- This shaft carries the second stage of a burette's hand drive: a gear wheel brings the torque in, and a rack pinion beside it lifts and lowers the piston rod.
- Positions are along the axis from the rod's centre plane, right positive.
- Rack pinion: from -7.15 to 7.15. Gear wheel: from 10.15 to 16.75. Both have 6 mm bores with a flat 2.25 mm from the axis, and both wait between the frame's walls while the shaft goes in from the left.
- Frame walls: centred at ±8.65 and ±18.25, bored 6.05 mm, but 4.05 in the right outer one. The outer walls' inner faces, about ±17.1, must hold the shaft endways.
- Free space at the ends: to ±28.
- Worst load: 1 N m at the handwheels, geared 17 to 37, gives 2.18 N m between the two gears.
- It works in vapour from dilute acids, bases and alcohol.
- 10,000 needed yearly.

All the torque passes from one gear to the other, so a single flat serves both. It runs from -7.4 to 16.9, 2.24 mm from the axis, and ends at the left of the rack pinion. The gears slide on as the shaft is pushed through, and they cannot turn on it.

The D-shaped section between them is what 2.18 N m loads. Counting only the 5.2 mm circle that fits inside it, torsion is 16 × 2,180/(π × 5.2³) = 79 MPa.

The shaft is 5.97 mm in the 6.05 mm bores and steps down to 3.97 mm for the last wall. That shoulder stops it on the right. An E-clip in a 4 mm groove stops it on the left, also inside the outer walls. At 40 mm overall it reaches just through both of them.

I use stainless 303 for the vapour and for easy turning. After turning, the flat is milled and the running diameters are ground to suit the reamed bores.

CAD program (build123d, mm):

```python
"""Layshaft."""

from math import radians, tan
from build123d import *

CUT = Mode.SUBTRACT
SHAFT_D = 5
LAY_D = 6
JOURNAL_D = 4
SLIP = 0.03
FLATS = {SHAFT_D: 2, LAY_D: 2.25}  # from the axis
CLIP = (4, 9, 0.7)
RACK_PINION_W = 14.3
CHEEKS = (8.65, 18.25)
CHEEK_T = 2.5
LAY_L = 40


def outline(points, plane=Plane.XY):
    """A face through (u, v) points; a third number rounds that corner."""
    face = Face(Wire.make_polygon([p[:2] for p in points]))
    for u, v, r in (p for p in points if len(p) > 2):
        face = face.fillet_2d(r, [face.vertices().sort_by_distance((u, v))[0]])
    return plane * face


def turned(*points, on=Plane.XY):
    """The (radius, height) outline, revolved about the plane's normal."""
    return on * Solid.revolve(outline(points, Plane.XZ), 360, Axis.Z)


def post(d, start, end, on=Plane.XY, draft=0):
    """A round post along the plane's normal, d at its start and narrowing by its draft."""
    return turned((0, start), (d / 2, start), (d / 2 - abs(end - start) * tan(radians(draft)), end), (0, end), on=on)


def slab(x, y, z):
    """A box between three pairs of limits."""
    low, high = zip(*map(sorted, (x, y, z)))
    return Pos(low) * Solid.make_box(*(b - a for a, b in zip(low, high)))


def tube(d, wall, length):
    with BuildPart() as part:
        with BuildSketch():
            Circle(d / 2)
            Circle(d / 2 - wall, mode=CUT)
        extrude(amount=length)
    return part.part


INSIDE = CHEEKS[1] - CHEEK_T / 2 - 0.1
LAY_ROUNDS = [(LAY_D - SLIP, -LAY_L / 2, INSIDE), (JOURNAL_D - SLIP, INSIDE, LAY_L / 2)]
LAY_FLAT = (FLATS[LAY_D] - SLIP / 3, -RACK_PINION_W / 2 - 0.25)
CLIP_W = CLIP[2] + 0.05
rounds = LAY_ROUNDS
flat = LAY_FLAT

with BuildPart() as part:
    add([post(*seat) for seat in rounds])
    ends = part.edges().filter_by(GeomType.CIRCLE).sort_by(Axis.Z)
    chamfer([ends[0], ends[-1]], 0.3)
    add(slab((flat[0], 5), (-5, 5), (flat[1], INSIDE)), mode=CUT)
    add(Pos(0, 0, -INSIDE) * tube(CLIP[0] + 4, 2, CLIP_W), mode=CUT)

result = part.part
```
